This cross frame in a drone's pod ties wing, fuel tank and main wheels together. Heights count down from the wing's seat, widths from the centre. The tank, 160 mm wide with 20 mm corners, has its underside at 146 mm; it swells a little and is lifted out upward. A metal block under each wing bolt enters the frame at ±93 mm with a tab 12 mm wide, from 12 to 22 mm down, and brings up to 300 N. The undercarriage's floor, 9 mm thick with its top at 160 mm, has two 30 mm tabs at ±35 mm that push up with 895 N together in a 3 g landing. The shell's inside is about 110 mm to each side at 67 mm down, where a strip 1.5 mm thick runs along it, and its bottom lies near 205 mm. Petrol may drip here. Build 60 a year.

Landing sets the thickness. With 6 mm plywood the floor's tabs press 895/(2 × 30 × 6) = 2.5 MPa on their slots. The strip of wood between those slots and the tank's cradle is 11 mm high and shears at 3.4 MPa, which plywood stands.

The frame is a cradle, open at the top, because the tank leaves upward. It clears the tank by 3 mm at the sides and below, with 23 mm corners, so that a swollen tank doesn't press on it. That leaves two arms, which end at the wing's seat. Each has a slot for its block's tab, with about 4 mm of wood inboard and 8 mm outboard. At 300 N the remaining 12 × 6 mm carries about 4 MPa.

A laser cuts outline and slots together, so the wing's seats and the undercarriage stay in line. The wood is then sealed against petrol, cut edges included.

CAD program (CadQuery, mm):

```python
"""Rear wing frame, drawn in XY with Y up. Its origin lies on the pod's widest line, 67 mm under the wing's seat.

Heights z are the aircraft's, with the wing's seat at 435; the y of POD_ROWS and of the frames runs aft along the pod.
"""

import math
import cadquery as cq

POD_WALL = 1.5
PARTING = 368  # height of the widest line, where the moulds part
POD_DRAFT = 2.6
POD_ROWS = [  # y, half width, belly z, deck z, shoulder radius, bilge radius
    (-930, 0, PARTING, PARTING, 60, 90),
    (-915, 34, 337, 398, 55, 85),
    (-880, 57, 306, 430, 42, 80),
    (-820, 77, 268, 459, 26, 72),
    (-745, 91, 241, 478, 18, 66),
    (-600, 107, 222, 502, 20, 63),
    (-420, 115, 216, 520, 22, 60),
    (-200, 116, 214, 523, 22, 60),
    (50, 115, 214, 522, 22, 60),
    (250, 112, 225, 519, 22, 58),
    (370, 103, 249, 516, 20, 54),
    (490, 87, 295, 512, 18, 48),
]
NOSE = POD_ROWS[0][0]
BOND = 0.1  # glue line
TAB_X, TAB_W = 35, 30
FLOOR_T, FIREWALL_T = 6, 9
WING_BOLT_Y = (55, 290)
WING_BOLT_X = 93
WING_FRAME_GAP = 18
GEAR_FLOOR_Z = 275
SEAM_STRIP = (1.5, 24)  # thickness, height: belly and deck both lap on to it
WING_BLOCK = (12, 22)
BLOCK_TAB = 10
TANK = (160, 350, 134)
TANK_R = 20
TANK_Z = 356
TANK_ROOM = 3
SEAT_Z = 435


def between(rows, t):
    """The row at t, on curves that pass through the given rows and never overshoot them."""
    rates = [[(v - u) / (b[0] - a[0]) for u, v in zip(a, b)] for a, b in zip(rows, rows[1:])]
    slopes = [rates[0], *([2 * p * q / (p + q) if p * q > 0 else 0 for p, q in zip(a, b)] for a, b in zip(rates, rates[1:])), rates[-1]]
    k = min(max(sum(r[0] <= t for r in rows) - 1, 0), len(rows) - 2)
    h = rows[k + 1][0] - rows[k][0]
    u = (t - rows[k][0]) / h
    return [(1 + 2 * u) * (1 - u) ** 2 * a + u * (1 - u) ** 2 * h * p + u * u * (3 - 2 * u) * b + u * u * (u - 1) * h * q for a, b, p, q in zip(rows[k], rows[k + 1], slopes[k], slopes[k + 1])]


POD_CURVES = [(math.sqrt(y - NOSE), w, high - PARTING, PARTING - low, shoulder, bilge) for y, w, low, high, shoulder, bilge in POD_ROWS]


def pod_size(y, wall=0.0):
    """Half width, height above and depth below the parting, shoulder and bilge radius at y, a wall inside the skin."""
    size = between(POD_CURVES, math.sqrt(y - NOSE))[1:]
    for column in range(3 if wall else 0):
        low, high = 0, POD_CURVES[-1][0]
        for _ in range(30):
            q = (low + high) / 2
            here = between(POD_CURVES, q)[column + 1]
            slope = math.atan2((between(POD_CURVES, q + 1e-4)[column + 1] - here) / 1e-4, 2 * q)
            low, high = (q, high) if NOSE + q * q + wall * math.sin(slope) < y else (low, q)
        size[column] = here - wall * math.cos(slope)
    return [*size[:3], size[3] - wall, size[4] - wall]


DRAFT = math.tan(math.radians(POD_DRAFT))
SEAM_STRIP_INSET = SEAM_STRIP[1] / 2 * DRAFT + BOND + SEAM_STRIP[0] / 2  # of its middle, from the widest line

TANK_LOW, BLOCK_LOW = TANK_Z - TANK[2] / 2, SEAT_Z - WING_BLOCK[1]
y = WING_BOLT_Y[1] - WING_FRAME_GAP

# The frame fits the pod at both of its faces
ahead, behind = (pod_size(y + s * FLOOR_T / 2, POD_WALL + BOND / 2) for s in (-1, 1))
half, depth, bilge = min(ahead[0], behind[0]), min(ahead[2], behind[2]), max(ahead[4], behind[4])


def wide(h):
    """Half width of the drafted sides, h above or below the parting."""
    return half - h * DRAFT


# Bilge corner: a quarter circle, stretched to rx by rz and sheared to meet the drafted side
rx = 0.94 * wide(depth) * math.tanh(bilge / (0.94 * wide(depth)))
rz = 0.94 * depth * math.tanh(1.2 * bilge / (0.94 * depth))
corner = cq.Edge.makeCircle(1, angle1=0, angle2=90).transformGeometry(
    cq.Matrix(
        [
            [rx, -rz * DRAFT, 0, wide(depth - rz) - rx],
            [0, -rz, 0, rz - depth],
            [0, 0, 1, 0],
        ]
    )
)

top = SEAT_Z - PARTING
strip_x = half - SEAM_STRIP_INSET - SEAM_STRIP[0] / 2 - BOND  # it goes down between the seam strips
strip_top = SEAM_STRIP[1] / 2 + 0.5
strip_end = -(half - strip_x) / DRAFT  # where the drafted side comes in to the strip's line

side = [
    (wide(depth - rz), rz - depth),
    (strip_x, strip_end),
    (strip_x, strip_top),
    (wide(strip_top), strip_top),
    (wide(top), top),
]
sides = cq.Wire.makePolygon([cq.Vector(px, py, 0) for px, py in side + [(-px, py) for px, py in reversed(side)]])
belly_x = wide(depth) - rx
belly = cq.Edge.makeLine(cq.Vector(belly_x, -depth, 0), cq.Vector(-belly_x, -depth, 0))
outline = cq.Wire.assembleEdges([*sides.Edges(), corner.mirror("YZ"), belly, corner])

body = (
    cq.Workplane("XY")
    .newObject([outline])
    .toPending()
    .extrude(FLOOR_T / 2, both=True)
)

# Slots for the gear floor's tabs
floor_slots = (
    cq.Workplane("XY")
    .pushPoints([(x, GEAR_FLOOR_Z - FIREWALL_T / 2 - PARTING) for x in (TAB_X, -TAB_X)])
    .rect(TAB_W + 2 * BOND, FIREWALL_T + 2 * BOND)
    .extrude(FLOOR_T, both=True)
)

# Slots for the wing blocks' tabs
block_slots = (
    cq.Workplane("XY")
    .pushPoints([(x, BLOCK_LOW + BLOCK_TAB / 2 - PARTING) for x in (WING_BOLT_X, -WING_BOLT_X)])
    .rect(WING_BLOCK[0] + 2 * BOND, BLOCK_TAB + 2 * BOND)
    .extrude(FLOOR_T, both=True)
)

# Cradle for the tank, open at the top
cradle_low, cradle_high = TANK_LOW - TANK_ROOM, SEAT_Z + 50
cradle = (
    cq.Workplane("XY")
    .box(TANK[0] + 2 * TANK_ROOM, cradle_high - cradle_low, 2 * FLOOR_T)
    .edges("|Z")
    .fillet(TANK_R + TANK_ROOM)
    .translate((0, (cradle_low + cradle_high) / 2 - PARTING, 0))
)

result = body.cut(floor_slots).cut(block_slots).cut(cradle)
```
